A 13 kW spindle motor needs the iron core that carries its winding and leads its magnetic flux.
- Rotor: 65.2 mm across, 110 mm long, four poles, 0.7 T peak in the air gap.
- Frequency: 400 Hz at 12,000 rpm, 800 Hz at top speed.
- Winding: three phases, two slots per pole and phase. Each slot takes 84 wires of 0.71 mm, laid in by hand from the bore, a 0.25 mm paper lining and a wedge 4.2 wide and 1 thick.
- Outside: a water-cooled steel sleeve with a 110 mm bore, 110 mm long, ending at a step of 107 mm bore. The core must pass its heat and up to 12.4 Nm into the sleeve without play.
- The budget allows one dedicated tool, which must also yield the rotor's discs.
- 300 motors a year.

At 400 to 800 Hz solid iron would overheat from eddy currents, so the core is a bonded stack of 0.35 mm M270-35A sheets. One die stamps them, and the rotor disc comes out of the 66 mm bore. That bore leaves an air gap of 0.4 mm.

Four poles, three phases and two slots for each give 24 slots. The ring behind them is 8 mm thick and sees 0.7 x 66 / 4 / 8 = 1.4 T. The teeth, 4.2 mm wide at a pitch of 8.6 mm, see 0.7 x 8.6 / 4.2 = 1.4 T too.

A slot has about 80 mm² for 33 mm² of copper, which leaves room for lining and hand winding. Its mouth is 2.2 mm wide: the wires pass a few at a time, while the 4.2 mm wedge can't fall out. The outside is 110.06 mm, for a shrink fit that carries both heat and torque.

The model, in FreeCAD:

```python
"""Stator core."""

from math import radians, tan

import FreeCAD as App
import Part
from FreeCAD import Vector

CORE_SHRINK = 0.06
CORE_L = 110
STATOR_D = 110
STATOR_BORE = 66
SLOTS = 24
SLOT_FROM = 34.5
SLOT_TO = 47
TOOTH = 4.2
SLOT_MOUTH = 2.2
SLOT_R = 1.5


def slot_half(r):
    return r * tan(radians(180 / SLOTS)) - TOOTH / 2


def make_slot():
    points = [
        Vector(r, side * slot_half(r), 0)
        for r, side in ((SLOT_FROM, -1), (SLOT_TO, -1), (SLOT_TO, 1), (SLOT_FROM, 1))
    ]
    profile = Part.Face(Part.makePolygon(points + points[:1]))
    slot = profile.extrude(Vector(0, 0, CORE_L))
    corners = [
        e for e in slot.Edges
        if e.CenterOfMass.x > SLOT_TO - 0.01 and e.Length > CORE_L - 0.01
    ]
    slot = slot.makeFillet(SLOT_R, corners)
    mouth = Part.makeBox(5, SLOT_MOUTH, CORE_L, Vector(SLOT_FROM - 5 / 2, -SLOT_MOUTH / 2, 0))
    return slot.fuse(mouth).removeSplitter()


core = Part.makeCylinder((STATOR_D + CORE_SHRINK) / 2, CORE_L)
core = core.cut(Part.makeCylinder(STATOR_BORE / 2, CORE_L))

slot = make_slot()
core = core.cut([
    slot.rotated(Vector(0, 0, 0), Vector(0, 0, 1), i * 360 / SLOTS)
    for i in range(SLOTS)
])

result = core
Part.show(result)
```
